We need an end for a drone's left wing. It closes the tip, ties the ends of two carbon tubes to the panel and keeps the aileron's hinge rod in.

All sizes are in mm from the leading edge at the panel's end face: x back, y outboard, z up. The cap continues a 12% cambered section of 185 chord (NACA 3412, set 2.5° nose up), and may add up to 20 to the span. The tubes stand 12 out of the face: one of 12 diameter at x = 52, z = 3, and one of 8 at x = 102, z = 1.5. Each has a vertical 3.1 hole through it at y = 7.5.

The hinge rod, 2.95 in diameter, passes x = 139.5, z = −2.6 at y = 7.5 and runs 8.9° forward going outboard. It ends at y = 14, and a 2 hole at its inner end takes a wire that pushes it out. It has to go in and come out from the tip for service, yet never creep in flight.

Air load is under 2 N, but the tip gets knocked in handling. 25 a year.

Knocks matter more here than air load, so I want a tough material and solid places where the tubes and the rod end. PA12 printed in powder gives both, and also the wing's curved section, without a mould.

The cap is 15 mm deep. Ahead of the hinge it is hollow, with 1.2 mm walls, and open towards the panel so the powder leaves. Solid blocks cross it at the tubes, 16 and 12 mm wide. The tubes enter blind bores 0.2 mm over size and are bonded.

Glue alone might let go after a knock. An M3 set screw therefore comes up from below into each tube's 3.1 mm hole and pins it. The screws run in short metal inserts, since threads in nylon would wear.

From just ahead of the hinge to the trailing edge the cap is solid. The rod's 3.3 mm hole runs right through to the tip, and a third set screw from below clamps the rod. Loosen that one, and a wire from the panel's root pushes the rod out. All three screws go in with thread locker: the two in the tubes bear on nothing, and vibration would back them out.

The part in FreeCAD (millimetres):

```python
"""Left tip cap, with the panel's end face at y = 0. x runs forward here, so the brief's x values are negative."""

import math
import FreeCAD as App
import Part
from FreeCAD import Vector

CLEAR = {2: 2.2, 3: 3.4, 4: 4.5}  # clearance holes
INSERT_BOSS = 9
BOND_GAP = 0.2  # on the diameter of a bonded or sliding tube
HALF_SPAN = 1300
ROOT_CHORD = 352
TIP_CHORD = 182
CAMBER, THICKNESS, INCIDENCE, TRAILING_EDGE = 0.03, 0.12, 2.5, 1.2  # NACA 3412
TAPER_Y = 470
AILERON_Y = 881
CAP_Y = 1285
AILERON_HINGE = 0.76
OUTER_SPAR, OUTER_STAY = (-52, 3, 12, 10, 715, HALF_SPAN - 3), (-102, 1.5, 8, 6, 715, HALF_SPAN - 3)
CAP_MIDDLE = (CAP_Y + HALF_SPAN) / 2
ROD_WAY = 3.3
ROD_LOCK_Y = (5.9, -6.3)
AILERON_LINK = 54
X, Y, Z = Vector(1, 0, 0), Vector(0, 1, 0), Vector(0, 0, 1)
FAR = 500


def aim(point, way, x_dir):
    """A place at a point, with its z along a way. A set screw's place is at the mouth of its insert, z toward the driver."""
    return App.Placement(point, App.Rotation(x_dir, way.cross(x_dir), way, "ZXY"))


def block(x, y, z):
    """A box between two values on each axis."""
    return Part.makeBox(x[1] - x[0], y[1] - y[0], z[1] - z[0], Vector(x[0], y[0], z[0]))


def barrel(d, z, place):
    cylinder = Part.makeCylinder(d / 2, z[1] - z[0], Vector(0, 0, z[0]))
    return cylinder.transformed(place.toMatrix())


def chord(y):
    return ROOT_CHORD + (TIP_CHORD - ROOT_CHORD) * max(0, (y - TAPER_Y) / (HALF_SPAN - TAPER_Y))


def mid(y, x):
    u = -x / chord(y)
    slope = math.tan(math.radians(INCIDENCE))
    return Vector(x, y, CAMBER * chord(y) * (1 - ((u - 0.4) / (0.4 if u < 0.4 else 0.6)) ** 2) + x * slope)


def half(y, x):
    """Half the thickness, by the NACA four-digit rule."""
    u = min(max(-x / chord(y), 0), 1.01)
    return 5 * THICKNESS * chord(y) * (0.2969 * u**0.5 - 0.126 * u - 0.3516 * u**2 + 0.2843 * u**3 - 0.1036 * u**4) + u * TRAILING_EDGE / 2


def outline(y, wall):
    def skin(t):
        x = -t * t * chord(y)
        return mid(y, x) + Z * math.copysign(half(y, x), t)

    end, points = math.sqrt(1 - 9 * wall / chord(y)), []
    for k in range(-10, 11):
        way = (skin(end * k / 10 + 0.001) - skin(end * k / 10 - 0.001)).normalize()
        points.append(skin(end * k / 10) + way.cross(Y) * wall)
    curve = Part.BSplineCurve()
    curve.interpolate(Points=points, Parameters=[float(k) for k in range(21)])
    return Part.Wire([curve.toShape(), Part.LineSegment(points[-1], points[0]).toShape()])


def body(y0, y1, wall=0):
    """A ruled wing panel: y along the span, the leading edge of its root at x = 0."""
    return Part.makeLoft([outline(y0, wall), outline(y1, wall)], True, True)


# The aileron's hinge line: z along it, x ahead
root = mid(TAPER_Y, -AILERON_HINGE * ROOT_CHORD)
tip = mid(HALF_SPAN, -AILERON_HINGE * TIP_CHORD)
axis = (tip - root).normalize()
pivot = root + axis * ((AILERON_Y - root.y) / axis.y)
ahead = mid(AILERON_Y, pivot.x + AILERON_LINK) - pivot
ahead = (ahead - axis * ahead.dot(axis)).normalize()
hinge = aim(pivot, axis, ahead)


def along(y):
    """How far along the hinge line a station lies."""
    return (y - AILERON_Y) / axis.y


CAP_INSERTS = [aim(Vector(spar[0], CAP_MIDDLE, spar[1] - spar[2] / 2 - 4.6), Z * -1, X) for spar in (OUTER_SPAR, OUTER_STAY)]
AILERON_LOCK = hinge * aim(Vector(0, ROD_LOCK_Y[0], along(CAP_MIDDLE)), Y, X)


def make_left_tip_cap():
    spars = (OUTER_SPAR, OUTER_STAY)
    room = body(CAP_Y - 0.01, HALF_SPAN - 1.2, 1.2)
    for spar in spars:
        room = room.cut(block((spar[0] - spar[2] / 2 - 2, spar[0] + spar[2] / 2 + 2), (CAP_Y - 1, HALF_SPAN), (-40, 40)))
    behind = block((-FAR, INSERT_BOSS / 2), (-FAR, FAR), (-FAR, FAR))
    room = room.cut(behind.transformed(hinge.toMatrix()))

    piece = body(CAP_Y, HALF_SPAN).cut(room)
    for spar in spars:
        spar_line = aim(Vector(spar[0], 0, spar[1]), Y, X)
        piece = piece.cut(barrel(spar[2] + BOND_GAP, (spar[4] - 0.5, spar[5] + 0.5), spar_line))
    for place in (*CAP_INSERTS, AILERON_LOCK):
        piece = piece.cut(barrel(4, (-4, 6), place))
        piece = piece.cut(barrel(CLEAR[3], (-5.8, 0), place))
    piece = piece.cut(barrel(ROD_WAY, (0, FAR), hinge))
    return piece.translated(Vector(0, -CAP_Y, 0))


result = make_left_tip_cap()
Part.show(result)
```
